An M30 proximity switch, 70 mm long, has to hang upright beside a gantry's carriage and look down at steel flags that stand 76 mm high on the floor. Its axis is 94.4 mm out from the carriage's vertical side wall and its nose 84 mm above the floor. The wall's lower edge is 160 mm above the floor. Two thin nuts, 36 mm across flats and 5 mm thick, come with the switch. Design its support, which will be made 72 times a year. It carries only 0.2 kg but may be kicked, in a wet hall with acid fumes.

The switch hangs lower than the wall that carries it, so the support is an angle: an upright against the wall and a shelf reaching out below. It is laser-cut from 6.35 mm S235 and bent once, 60 mm wide. That is far more than 0.2 kg needs, but it should stay straight after a kick. Acid fumes would eat bare S235, so the shelf is painted with the carriage once it is welded on.

The shelf's underside lies 120 mm above the floor, about halfway up the switch, so a nut fits above and below and sets the height. The upright is 60 mm tall and laps the wall by 20 mm for its weld.

A 30.5 mm hole sits 94.4 mm from the wall. The shelf runs on to 124.4 mm, which leaves 14.8 mm of steel round the hole on three sides and a full seat for the nuts. The inside bend radius is 7.9 mm, a little over the thickness.

The model, in CadQuery:

```python
"""Sensor shelf. A bent angle: its upright lies on x = 0 and its underside on y = 0."""

import cadquery as cq

T6 = 6.35
T8 = 7.94
CARRIAGE_W = 241.3
CARRIAGE_Z0 = 160
OUTBOARD = -CARRIAGE_W / 2
SENSOR_D = 30
SENSOR_Y = -215
SHELF_Z, SHELF_W, SHELF_LAP = 120, 60, 20

SHELF_OUT, SHELF_UP, SHELF_R = OUTBOARD - SENSOR_Y + SHELF_W / 2, CARRIAGE_Z0 - SHELF_Z + SHELF_LAP, T8

shelf = (
    cq.Workplane("XY")
    .workplane(offset=-SHELF_W / 2)
    .polyline([(0, 0), (SHELF_OUT, 0), (SHELF_OUT, T6), (T6, T6), (T6, SHELF_UP), (0, SHELF_UP)])
    .close()
    .extrude(SHELF_W)
    .edges(cq.selectors.NearestToPointSelector((T6, T6, 0)))
    .fillet(SHELF_R)
    .edges(cq.selectors.NearestToPointSelector((0, 0, 0)))
    .fillet(SHELF_R + T6)
    .faces("<Y")
    .workplane(origin=(OUTBOARD - SENSOR_Y, 0, 0))
    .hole(SENSOR_D + 0.5)
)

result = shelf
```
